This is the fixed terminal of a 2000 A vacuum switch. It bolts to the busbar and carries the whole bottle.

- Datum: the outer face of the steel end plate, to which it is brazed near 800 °C.
- A copper stem, 32 mm across, stands 5.95 mm out of the plate and is brazed into this part. It delivers the current and a 5700 N closing blow.
- Busbar side: four M8 bolts on a 50 mm circle, entering 16 mm, each pulled to 12.5 kN. They run in bought wire inserts, M8 x 16, put in after brazing.
- No filler may reach the bolted face, and no bolt the plate.
- The contact face must stay low in resistance in indoor air for 20 years.
- Room: 75 mm across, 25 mm high.
- 20,000 a year.

Bolt depth sets the height. A 16 mm insert sunk 0.5 mm needs a tapped depth of 18.5 mm and a drilled depth of 20.5 mm. At 22 mm high the pad keeps 1.5 mm of copper under each hole, so no bolt can touch the plate.

Oxygen-free copper carries the current, but brazing softens it. A bolt that enters 16 mm reaches 15.5 mm of the sunk insert, and the copper thread fills about 7/8 of pi x 9.62 x 15.5 mm, or 410 mm². At 30 MPa, where soft copper begins to yield in shear, that carries 12.3 kN, just short of the bolt's 12.5; at about 150 MPa it strips, near 61 kN. So the threads hold but bed in a little: the tightening torque has to be kept, and set once more after they have settled.

The stem enters a blind socket, 32.1 mm across and 6 mm deep. Filler stays inside it, and the closing blow lands on its floor at under 8 MPa. At 68 mm across the pad leaves about 4 mm of wall outside the threads. It is turned from bar, drilled and tapped. The holes are drilled short and bottomed with a flat cutter, as the 2.5 mm point of a common drill would break through the 1.5 mm floor. The bolted face is lapped and silvered after brazing.

The model, in build123d:

```python
"""Terminal pad. Bolts to the breaker. The stem's socket and the threads are blind, so no filler reaches the silvered face and no bolt the plate."""

from build123d import *

BRAZE_GAP = 0.1  # on the diameter of every brazed seat
STEM_D = 32
EDGE_BREAK = 0.5
PAD_D, PAD_T, PAD_SOCKET = 68, 22, 6
PAD_HOLES = 4
PAD_CIRCLE = 50
PAD_TAP = 9.62
PAD_CORE = 8.4
PAD_TAP_DEPTH = 18.5
PAD_DRILL_DEPTH = 20.5
STANDING = (Align.CENTER, Align.CENTER, Align.MIN)
HANGING = (Align.CENTER, Align.CENTER, Align.MAX)


def tapped_hole(tap, tap_depth, core, drill_depth, mouth):
    """The room of a countersunk thread in a flat-bottomed hole, below z = 0."""
    with BuildPart() as hole:
        Cone(tap / 2, tap / 2 + mouth, mouth, align=HANGING)
        Cylinder(tap / 2, tap_depth, align=HANGING)
        Cylinder(core / 2, drill_depth, align=HANGING)
    return hole.part


with BuildPart() as pad:
    Cylinder(PAD_D / 2, PAD_T, align=STANDING)
    chamfer(pad.edges().sort_by(Axis.Z)[-1], EDGE_BREAK)
    Cylinder((STEM_D + BRAZE_GAP) / 2, PAD_SOCKET, align=STANDING, mode=Mode.SUBTRACT)
    with Locations((0, 0, PAD_T)), PolarLocations(PAD_CIRCLE / 2, PAD_HOLES):
        add(tapped_hole(PAD_TAP, PAD_TAP_DEPTH, PAD_CORE, PAD_DRILL_DEPTH, EDGE_BREAK), mode=Mode.SUBTRACT)

result = pad.part
```
